Floor of a camera quadcopter's fuselage; 100 a year. Millimetres from the centre, nose at −y.
- Hull around it: 224 wide, y −409 to 346, waisted to 160 between −170 and 94. Its nuts pass 9 inside that outline.
- Arm roots, M4: axes through (±162,−267), 21° forward, and (±162,198), 31° back; screws 88 and 120 inward, ±15 across.
- M3 screws pass: x ±56 at y −182, −170, −147, −124, −112, −69, −19, 24, 36, 59, 82, 94; x 0, ±40 at −190, 102; x ±53 at −355.5, −315.5, −275.5; (±74,290), (0,150), (0,−256), (±31,−385), (±31,−347), (±23,−176), (±23,−88).
- M3 threads: (±43,−42), (±43,84), (±30,−322), (±27,−288), (±31,174), (±66,−362), (±80,−286), (±78,232), (±42,312), (0,−44), (0,172); male, downward: (±36,−204), (±36,−148).
- Leads: 16 holes at (0,−366), (0,−208). Button: 22 at (0,320).
- Landing: 7 kN sideways tension between paired roots.

The hard load is the 7 kN that a landing pulls across the floor between each pair of arm roots. I cut no windows there. The narrowest band has about 120 mm² of metal at 1.21 mm thickness, so the mean stress is near 60 MPa, far below the yield of 7075-T6.

Elsewhere I take weight out. Four large windows open the nose and tail. Between the roots there are only eight 28 mm squares standing on their corners, because the diagonal bars left between them carry shear.

The outline follows the hull 11 mm inside it, which lets the hull's nuts pass with 2 mm to spare.

A laser cuts the outline and openings. The seats for self-clinching parts are drilled: 4.2 mm for posts and nuts, 3 mm for studs. They give threads that thin sheet can't hold itself. The arm roots' holes are only 4.3 mm for M4, since play there would let the arms droop.

The model, in CadQuery:

```python
"""Lower plate."""

import math
import cadquery as cq

ROOT_X = 162                   # mouth of each root socket from the centre line
FRONT, REAR = (-267, -21), (198, 31)                        # y of the mouth, sweep of the arm
ARMS = [(-1, *FRONT), (-1, *REAR), (1, *REAR), (1, *FRONT)]  # front right, rear right, rear left, front left
CLEAR = {2.5: 2.9, 3: 3.4, 4: 4.5}             # clearance holes of metric screws, by thread size


def pairs(*half):
    """Places on the +x side, each with its mirror image."""
    return [(side * x, y) for x, y in half for side in (1, -1)]


def four(x, y, centre=0):
    return pairs((x, centre - y), (x, centre + y))


def symmetric(half):
    """A whole outline from the corners of its +x half."""
    return half + [(-x, *rest) for x, *rest in half[::-1] if x]


HALF_WIDTH = 112
NOSE = [(0, -414, 200), (HALF_WIDTH, -388, 70)]
TAIL = [(HALF_WIDTH, 235, 200), (98, 333, 50), (0, 350, 250)]
WAIST = [(HALF_WIDTH, -188, 14), (80, -170, 10), (80, 94, 10), (HALF_WIDTH, 112, 14)]
HULL_PLAN = symmetric(NOSE + WAIST + TAIL)
SHEET = 1.21
POST_HOLE, STUD_HOLE = 4.2, 3  # seats of an M3 self-clinching post or nut, and of a stud
WINDOW_Y = -87
LIP_HOLE = 8
WEB_X, WEB_Y, WEB_L = 64, -44, 308              # outer face, middle and length of a side web
WEB_LOW = (25, 103)
BULKHEAD_SCREWS = (-40, 0, 40)
NOSE_WEB_X, NOSE_WEB_Y = 45, -315.5             # two more bulkheads stand lengthways in the nose and carry the gimbal
STANDOFFS = pairs((74, 290)) + [(0, 150), (0, -256)]
HULL_SCREWS = pairs((66, -362), (80, -286), (78, 232), (42, 312)) + [(0, WEB_Y), (0, 172)]
BOARD_Y = 21
BOARD_SCREWS = four(43, 63)
PILOT_Y = -132
PILOT_DAMPERS = four(23, 44)
UNIT_EAR = 10
RADIO_Y, DROP_Y = -176, -208   # the radio's case under the belly, and where its leads come down
UNITS = {"Gimbal controller": (-322, (50, 34, 12)), "Converter 5 V": (-288, (44, 26, 14)),     # y, size of the case
         "Converter 12 V": (174, (52, 28, 18)), "Receiver": (WINDOW_Y, (38, 22, 11)), "Video radio": (RADIO_Y + 7, (60, 46, 22))}
FLOOR_UNITS = ["Gimbal controller", "Converter 5 V", "Converter 12 V"]
SWITCH_Y = 320
DIAMOND, DIAMONDS = 28, [(0, -116), (0, -71), (0, -17), (0, 37), *pairs((27, 10), (27, 64))]
LOWER_WINDOWS = [(0, -305, 36, 70), (0, 244, 136, 116), (78, -326, 30, 50)]    # x, y, width, length; each has its mirror image
WINDOW_R, LOWER_INSET = 8, 11  # the hull passes over the lower plate with the fairings' nuts in it
ROOT_HOLE = 4.3
ROOT_RIBS = (-88, -120)
ROOT_SCREWS = [(x, y) for x in ROOT_RIBS for y in (15, -15)]
RADIO_POSTS = four(36, 28)
RAIL_X = WEB_X - LIP_HOLE
HANGERS = (-118, 88)
STRUT_REACH = 58
HEAD_PITCH = 12
RAIL_HEADS = [y - reach for y in HANGERS for reach in (STRUT_REACH, 0)]
RAIL_SCREWS = pairs(*[(RAIL_X, y + k * HEAD_PITCH / 2) for y in RAIL_HEADS for k in (-1, 1)])
GIMBAL_Y = -366
GIMBAL_DAMPERS = four(31, 19)


def corners(points, inset=0):
    """For each corner of an anticlockwise outline: where its arc starts, its middle and its end, after moving the sides in by inset."""
    out = []
    for i, (x, y, radius) in enumerate(points):
        here = cq.Vector(x, y)
        before = (here - cq.Vector(*points[i - 1][:2])).normalized()
        after = (cq.Vector(*points[(i + 1) % len(points)][:2]) - here).normalized()
        turn = math.atan2(before.cross(after).z, before.dot(after))
        inward = cq.Vector(-before.y - after.y, before.x + after.x).normalized()
        here = here + inward * (inset / math.cos(turn / 2))
        r = radius - inset * math.copysign(1, turn)
        reach = r * abs(math.tan(turn / 2))
        out.append((here - before * reach, here + inward * math.copysign(r / math.cos(turn / 2) - r, turn), here + after * reach))
    return out


def outline(points, inset=0):
    """A closed wire of straight sides and round corners."""
    arcs = corners(points, inset)
    first = arcs[-1][2]
    wire = cq.Workplane("XY").moveTo(first.x, first.y)
    for start, middle, end in arcs:
        wire = wire.lineTo(start.x, start.y).threePointArc((middle.x, middle.y), (end.x, end.y))
    return wire.close()


ROOT_AT = [cq.Location((side * ROOT_X, y, 0), (0, 0, 1), sweep if side > 0 else 180 - sweep) for side, y, sweep in ARMS]


def spot(frame, *point):
    return (frame * cq.Location(point)).toTuple()[0]


def unit_screws(name):
    y, (width, _, _) = UNITS[name]
    return pairs((width / 2 + UNIT_EAR / 2, y))


def upright(x, y, inward):
    """The frame of a web: on its outer face, with y up and z toward the side that its lower lip is on."""
    return cq.Plane((x, y, 0), cq.Vector(0, 0, 1).cross(cq.Vector(*inward)), inward)


def each_way(reaches):
    return sorted({side * reach for reach in reaches for side in (1, -1)})


def in_plan(frames, places):
    """Places on the lips of webs, as x and y of the aircraft."""
    return [frame.toWorldCoords((x, 0, z)).toTuple()[:2] for frame in frames for x, z in places]


WEB_AT = [upright(side * WEB_X, WEB_Y, (-side, 0, 0)) for side in (-1, 1)]
BULKHEAD_AT = [*[upright(0, WEB_Y + end * WEB_L / 2, (0, -end, 0)) for end in (-1, 1)], *[upright(side * NOSE_WEB_X, NOSE_WEB_Y, (side, 0, 0)) for side in (-1, 1)]]
WEB_LOW_NUTS = [(x, LIP_HOLE) for x in each_way(WEB_LOW)]
BULKHEAD_NUTS = [(x, LIP_HOLE) for x in BULKHEAD_SCREWS]
LOWER_WEB_SCREWS = in_plan(WEB_AT, WEB_LOW_NUTS) + in_plan(BULKHEAD_AT, BULKHEAD_NUTS)
CHASSIS_SCREWS = [spot(root, x, y, 0)[:2] for root in ROOT_AT for x, y in ROOT_SCREWS]
BOARD_POSTS = [(x, y + BOARD_Y) for x, y in BOARD_SCREWS]
UNIT_POSTS = [place for name in FLOOR_UNITS for place in unit_screws(name)]
DAMPERS = [(x, y + GIMBAL_Y) for x, y in GIMBAL_DAMPERS] + [(x, y + PILOT_Y) for x, y in PILOT_DAMPERS]
LOWER_GROMMETS = [(0, GIMBAL_Y), (0, DROP_Y)]
GROMMET_HOLE = 16
RADIO_STUDS = [(x, y + RADIO_Y) for x, y in RADIO_POSTS]


def chassis_plate(plan, inset, windows, openings, holes):
    plate = outline(plan, inset).extrude(SHEET)
    for x, y, width, length in windows:
        for middle in each_way([x]):
            plate = plate.cut(cq.Workplane("XY").center(middle, y).rect(width, length).extrude(SHEET).edges("|Z").fillet(WINDOW_R))
    plate = plate.cut(openings)
    for d, places in holes.items():
        plate = plate.cut(cq.Workplane("XY").pushPoints(places).circle(d / 2).extrude(SHEET))
    return plate


diamonds = (
    cq.Workplane("XY")
    .pushPoints(DIAMONDS)
    .polygon(4, DIAMOND * math.sqrt(2))
    .extrude(SHEET)
    .edges("|Z")
    .fillet(5)
)

result = chassis_plate(HULL_PLAN, LOWER_INSET, LOWER_WINDOWS, diamonds, {
    ROOT_HOLE: CHASSIS_SCREWS, CLEAR[3]: LOWER_WEB_SCREWS + STANDOFFS + RAIL_SCREWS + DAMPERS, POST_HOLE: BOARD_POSTS + UNIT_POSTS + HULL_SCREWS, STUD_HOLE: RADIO_STUDS,
    GROMMET_HOLE: LOWER_GROMMETS, 22: [(0, SWITCH_Y)]})
```
